The head of a wooden toy robot is two upright plates, held apart by a pair of these pieces at eye level. Each also carries an eye and joins the head to the neck.

Requirements, from the midpoint between the plates:
- The plates are 2.5 mm thick, with inner faces 9.5 mm ahead and 9.5 mm behind. Each has an upright slot of 2.42 × 4.42 mm.
- The eye is a disc 2.5 mm thick with the same slot, lying flat on the front plate's outer face. It must not turn.
- The neck, 2.5 mm thick, meets the piece from the side at the midpoint, with a tab 4.5 mm high and 2.5 mm long.
- A child plugs it together and adds wood glue. Loads are those of handling.
- 100,000 a year.

One tab can hold both the face and the eye if it is long enough. The front tab is therefore 5 mm long, the thickness of plate and disc together, and the rear one 2.5 mm. Both are 4.5 mm high, so their flat sides stop the eye from turning.

The body between them is 19 mm long and sets the gap between the plates. At 7.5 mm high it leaves shoulders of 1.5 mm above and below each tab, against which the plates seat.

A slot of 2.42 × 4.42 mm in the middle grips the neck's tab, with 1.5 mm of wood left above and below it. Lead-ins of 0.3 mm help small hands to start the tabs. It is laser-cut from 2.5 mm plywood, like the slots it has to fit.

CAD program (build123d, mm):

```python
"""Head spacer. Its long tab goes through the face and carries an eye."""

from build123d import *

PLY = 2.5
GRIP = 0.08  # slots are cut this much smaller than their tabs
LEAD = 0.3  # lead-in on tabs
HEAD_D = 24
EYE_TAB = 4.5
SPACER_H = 7.5


def tab(width, length=PLY):
    """A tab along +x, with a lead-in."""
    half = width / 2
    Polygon((0, -half), (length - LEAD, -half), (length, LEAD - half), (length, half - LEAD), (length - LEAD, half), (0, half), align=None)


def slot(width, height):
    """The slot that grips a tab of these sizes."""
    Rectangle(width - GRIP, height - GRIP, mode=Mode.SUBTRACT)


span = HEAD_D - 2 * PLY
with BuildPart() as spacer:
    with BuildSketch():
        Rectangle(span, SPACER_H)
        with Locations(Location((-span / 2, 0), 180)):
            tab(EYE_TAB, 2 * PLY)
        with Locations((span / 2, 0)):
            tab(EYE_TAB)
        slot(PLY, EYE_TAB)  # for the neck
    extrude(amount=PLY / 2, both=True)

result = spacer.part
```
